Each net post hangs on an arm that grips the table's side. Sizes are in mm, outward and up from the table's top edge.

- Post: 20 square, inner face 131.5 out, foot 12 down.
- Padded plate on the table: from 2 to 74 inside the edge, top face 3.5 up, welded to the arm.
- Lever below: a channel, 21 between flanges, with inside bends of 1.5 radius on which the arm's edges land, on a 5 mm rivet 15 out and 12 down. Its web's inner face passes 22.5 from the rivet and, clamped, falls 5° outward.
- Spring between arm and lever: 14 outside, 10 bore, 60 out, upper end 11 up. It pushes with 107 N, or 185 N with the handle squeezed.

The arm must stop the lever after 13° of squeeze, and 6° beyond clamped when off the table. Cord pull can shift the whole 165 N grip to the plate's inner end. Indoors; 10,000 a year.

A U-channel with its web on top gives the spring a ceiling, the rivet two cheeks and the post a full end to weld to. It is 1.5 mm S235 from a progressive die, 20 mm wide, so it has 0.5 mm each side inside the lever.

Over the table the channel shrinks to a tongue 70 mm long and 9 mm deep, to stay low on the playing surface. With 165 N at the plate's inner end, its root sees 12.2 Nm. The channel alone has about 59 mm³, so that is roughly 205 MPa, under 235.

The flanges' lower edges are the lever's stops. At 34.5 mm deep they meet the squeezed handle about 100 mm out. A heel beside the table's edge, 44.5 mm deep, catches the lever when the clamp is off, so the spring stays loaded and in place. A 2 mm high cone embossed in the web centres the spring's bore. The arm is powder coated after welding.

The part in CadQuery (millimetres):

```python
"""Clamp arm, drawn upside down: x = 0 is the table's edge, z = 0 the web's upper face, 12.5 above the table's top, and z points down."""

import cadquery as cq

HALF_L = 1370
WIDTH = 1525
BAND_T = 1
SIDE = WIDTH / 2 + BAND_T
TUBE = 20
NET_L = 1830
POST_Y = NET_L / 2 - TUBE / 2
POST_DOWN = 12
CLAMP_T, TONGUE_L, TONGUE_D, ARM_D, ARM_KNEE = 1.5, 70, 9, 34.5, 100
HEEL_D = 44.5  # off the table, the lever closes on this heel and keeps its spring loaded
FULCRUM_OUT = 15
FULCRUM_DOWN = 12
FULCRUM_HOLE = 5.3
PLATE_T = 2
PAD_T = 1.5
SPRING_OUT = 60
SEAT_D, SEAT_H = 4.5, 2  # embossed spring seats
ARM_L = POST_Y - TUBE / 2 - SIDE
ARM_TOP = PAD_T + PLATE_T + TONGUE_D
ARM_PINS = [(FULCRUM_OUT, ARM_TOP + FULCRUM_DOWN, FULCRUM_HOLE)]
ARM_SIDE = [(ARM_L, 0, 0), (ARM_L, ARM_TOP + POST_DOWN, 1), (ARM_KNEE, ARM_D, 10), (2 * FULCRUM_OUT, ARM_D, 8), (FULCRUM_OUT, HEEL_D, 4),
            (0, HEEL_D, 2), (0, TONGUE_D, 1), (-TONGUE_L, TONGUE_D, 3), (-TONGUE_L, 0, 0)]


def rounded(corners, width):
    body = cq.Workplane("XZ").polyline([corner[:2] for corner in corners]).close().extrude(width / 2, both=True)
    for x, z, radius in corners:
        if radius:
            body = body.edges(cq.selectors.NearestToPointSelector((x, 0, z))).fillet(radius)
    return body


def channel(side, width, t, pins):
    """A U of sheet along x, bent at a radius of one thickness, with holes (x, z, d) through both flanges."""
    depth = max(y for _, y, _ in side)
    body = rounded(side, width)
    for x, z, d in pins:
        body = body.cut(cq.Workplane("XZ").center(x, z).circle(d / 2).extrude(width, both=True))
    section = cq.Workplane("YZ", origin=(0, 0, depth))
    outer = section.rect(width, 2 * depth).extrude(HALF_L, both=True).edges("|X").fillet(2 * t)
    inner = section.rect(width - 2 * t, 2 * (depth - t)).extrude(HALF_L, both=True).edges("|X").fillet(t)
    return body.intersect(outer.cut(inner))


part = channel(ARM_SIDE, TUBE, CLAMP_T, ARM_PINS)
x = SPRING_OUT
y = 0
t = CLAMP_T
d = SEAT_D
height = SEAT_H

seat = cq.Workplane(obj=cq.Solid.makeCone(d / 2 + height, d / 2, height))

result = part.union(seat.translate((x, y, t))).cut(seat.translate((x, y, 0)))
```
